At a robot's base and shoulder, one link turns against the next across a 0.5 mm seam. Beside the seam, screw heads lie in a groove that has to be covered.

What the cover must suit, measured from the turning housing's face:
- The groove is Ø134.6 and runs from 0.5 to 11.5 mm. The link beyond it is Ø140 at the base and Ø138 at the shoulder; the turning housing is Ø138.
- Twelve countersunk heads lie 0.2 mm below the groove's surface.
- A flat rubber ring, 1 mm thick, 5.5 mm wide and 133 mm in free bore, has to sit next to the seam and close it.
- The cover goes on after the links are joined, and comes off again to reach the screws.
- It may rub on the turning side without grease.
- It is in view, and wiped with damp cloths.

400 a year.

Once the links are joined there is a shoulder of at least Ø138 on both sides, so a closed stiff ring could never reach the groove. I turn the ring from PTFE tube and slit it once, 1.5 mm wide. At 1.6 mm thick it opens by hand over the link, and PTFE runs dry if it touches the turning housing.

It fills the groove's 11 mm length and covers all the screw heads. Its 134.8 mm bore clears the groove by 0.2 mm on the diameter, and its Ø138 outside is flush with the turning housing.

The 5 mm next to the seam are turned down to Ø136.6 as a seat. The rubber ring stretches about 3% onto it, which also holds the slit ring closed, and stands 0.3 mm proud.

The part in build123d (millimetres):

```python
"""Large wear ring. The turning housing's face is at z = 0, and the ring lies below it."""

from dataclasses import dataclass
from build123d import *

SEAM_GAP = 0.5  # between a housing and what turns against it
SINK = 0.2  # countersunk heads lie this far under the face
CAST_ROUND, CAST_RADIUS = "round", 2  # inside corners of castings
LEDGE_WIDTH = 8
RING_WALL = 0.7
NECK_STEP = 1.7  # depth of the groove that the screw heads and the rings over them lie in


@dataclass(frozen=True)
class Neck:
    """A sleeve over a spigot, held by countersunk screws all round. d is the outside of the link there."""
    d: float
    bore: float
    length: float
    screw: tuple  # thread, length
    count: int
    band: float  # width of the rubber ring's seat
    dowel: float = 0
    step: float = NECK_STEP
    peep: float = 0  # holes in the rings, through which the screws show

    outside = property(lambda n: n.d - 2 * n.step)
    depth = property(lambda n: SEAM_GAP + n.length)  # from the joint's front to the neck's root
    screw_z = property(lambda n: -SEAM_GAP - n.length / 2)
    grip = property(lambda n: n.screw[1] + SINK - (n.outside - n.bore) / 2)  # of a screw in the spigot
    dowel_r = property(lambda n: n.bore / 2 - LEDGE_WIDTH / 2)
    ledge_bore = property(lambda n: n.bore - 2 * LEDGE_WIDTH)


LARGE_NECK = Neck(138, 126, 11, (4, 12), 12, band=5, dowel=4)


def corners(profile):
    """(radius, z) round a turned section that is given as (diameter, z) or (diameter, z, chamfer); CAST_ROUND in place of a chamfer is left to section."""
    points, out = [Vector(p[0] / 2, p[1]) for p in profile], []
    for k, (p, given) in enumerate(zip(points, profile)):
        beside = (points[k - 1], points[(k + 1) % len(points)])
        out += [p + (q - p).normalized() * given[2] for q in beside] if len(given) > 2 and given[2] != CAST_ROUND else [p]
    return [(round(p.X, 4), round(p.Y, 4)) for p in out]


def section(profile, place=Location()):
    """The sketch of a turned section, beside the z axis of place."""
    with BuildSketch(Plane(place * Plane.XZ.location)) as sketch:
        with BuildLine():
            Polyline(*corners(profile), close=True)
        make_face()
        for d, z, *_ in [p for p in profile if CAST_ROUND in p[2:]]:
            fillet(sketch.vertices().sort_by_distance((d / 2, z))[0], CAST_RADIUS)
    return sketch.sketch


def turned(profile, place=Location(), mode=Mode.ADD):
    revolve(section(profile, place), Axis.Z.located(place), mode=mode)


DOWN = (Align.CENTER, Align.CENTER, Align.MAX)


def spread(count, start=0.5):
    return [(k + start) * 360 / count for k in range(count)]


def radial(r, angles, z):
    """Places round a cylinder, looking outward."""
    return [Rot(0, 0, a) * Pos(r, 0, z) * Rot(0, 90, 0) for a in angles]


def neck_screws(n, r, place=Location()):
    return [place * p for p in radial(r, spread(n.count), n.screw_z)]


def drilled(places, d, depth, above=0):
    with Locations(*[p * Pos(0, 0, above) for p in places]):
        Cylinder(d / 2, depth + above, align=DOWN, mode=Mode.SUBTRACT)


def wear_ring_profile(n):
    bore, seat = n.outside + 0.2, n.d - 2 * RING_WALL
    return [(bore, -n.depth), (n.d, -n.depth), (n.d, -SEAM_GAP - n.band), (seat, -SEAM_GAP - n.band), (seat, -SEAM_GAP), (bore, -SEAM_GAP)]


WEAR_RING_SLIT = 1.5


def peep_holes(n):
    if n.peep:
        drilled(neck_screws(n, n.d / 2), n.peep, n.step + 1, 1)


n = LARGE_NECK

with BuildPart() as band:
    turned(wear_ring_profile(n))
    peep_holes(n)
    with Locations((0, -n.d / 2, 0)):  # slit, to open it over the neck
        Box(WEAR_RING_SLIT, 10, 30, mode=Mode.SUBTRACT)

result = band.part
```
